The supply cord of a power strip needs a keeper of its own, swung by finger about an upright axis. We build 20,000 units a year with one each.

The axis lies 6 mm in front of the panel, through the inlet's centre; measure from there. Two lugs on the inlet have 2.2 mm holes; their inner faces are 18.8 mm above and below centre, and they are 1.6 mm thick. The inlet's face is 3 mm in front of the panel. The connector's body is up to 31 mm high and ends 19 mm from that face; its cord sleeve is up to 15 mm thick.

To the left, a neighbouring outlet's flange stands 3 mm off the panel. To the right, the housing ends 16.5 mm from the axis. The part must stay within 21.7 mm above and below centre. It must clear the inlet for plugging, then stand behind the connector with the cord in place.

With the cord plugged in, a closed loop could not get behind the connector from the side where its cross wire leads. So this is a fork that swings in from the right: the open side goes first, and the cross wire follows and stays to the right of the cord.

It is one piece of 1.8 mm stainless spring steel from a wire former, with bends of 2.7 mm middle radius. The ends spring outward into the lugs. The arms are 25 mm long and leave 32 mm between them for the connector's body.

At their tips the wire steps in to 20.8 mm clear, so it passes the sleeve yet catches the body's shoulders. This hook is 25 mm long and bent at 56° to the arms. With the arms swung out by 56° it lies parallel to the panel, its near side 22.8 mm from the inlet's face. Swung fully right, the cross wire drops beside the housing's end.

On arms of 21 mm the hook can't get behind a square-ended connector of full length. Its near side passes 21 x sin 56° - 0.9 = 16.5 mm from the axis. The connector's nose is 20 mm wide and its body no narrower, so the body's rear corners lie at least √(10² + 16²) = 18.9 mm from the axis, and the wire strikes the right-hand one by 2.4 mm. So arms and hook are both 25 mm. The near side then passes at 25 x sin 56° - 0.9 = 19.8 mm, which clears bodies up to 23 mm wide. It stands 3.8 mm behind the connector, which can back out that far before it is caught.

The part in OpenSCAD (millimetres):

```openscad
// Bail.

$fn = 96;

HEIGHT = 43.4;
SHEET = 1;
FACE_H = HEIGHT - SHEET;
MID = FACE_H / 2;  // from the inlet's centre, y = 0, to the wire's ends
WIRE = 1.8;
WIRE_R = 2.7;
// long enough to swing past the connector's rear corners
BAIL_ARM = 25;
BAIL_HOOK = 25;
BAIL_ANGLE = 56;
BAIL_OUTER = 16.9;
BAIL_INNER = 11.3;

eps = 0.01;

// Straight wire between two points of the xy plane.
module rod(from, to) {
    d = to - from;
    translate([from.x, from.y, 0])
        rotate([0, 90, atan2(d.y, d.x)])
            cylinder(h = norm(d), d = WIRE);
}

// Quarter turn of wire about a centre in the xy plane.
module bend(centre, start) {
    translate([centre.x, centre.y, 0])
        rotate([0, 0, start])
            rotate_extrude(angle = 90)
                translate([WIRE_R, 0])
                    circle(d = WIRE);
}

// A pivot on y and its arm, up to the foot of the hook.
module arm() {
    rod([0, MID], [0, BAIL_OUTER + WIRE_R - eps]);
    bend([-WIRE_R, BAIL_OUTER + WIRE_R], 270);
    rod([-WIRE_R + eps, BAIL_OUTER], [-BAIL_ARM + WIRE_R - eps, BAIL_OUTER]);
    bend([-BAIL_ARM + WIRE_R, BAIL_OUTER - WIRE_R], 90);
    rod([-BAIL_ARM, BAIL_OUTER - WIRE_R + eps], [-BAIL_ARM, BAIL_INNER + WIRE_R - eps]);
}

// One side of the hook, laid flat with its foot on the y axis.
module hook_side() {
    bend([WIRE_R, BAIL_INNER + WIRE_R], 180);
    rod([WIRE_R - eps, BAIL_INNER], [BAIL_HOOK - WIRE_R + eps, BAIL_INNER]);
    bend([BAIL_HOOK - WIRE_R, BAIL_INNER - WIRE_R], 0);
}

// Two pivots on y, two arms, and a hook that goes round the cord.
module bail() {
    for (side = [0, 1])
        mirror([0, side, 0]) {
            arm();
            translate([-BAIL_ARM, 0, 0])
                rotate([0, -BAIL_ANGLE, 0])
                    hook_side();
        }
    translate([-BAIL_ARM, 0, 0])
        rotate([0, -BAIL_ANGLE, 0])
            rod([BAIL_HOOK, BAIL_INNER - WIRE_R + eps], [BAIL_HOOK, -BAIL_INNER + WIRE_R - eps]);
}

bail();
```
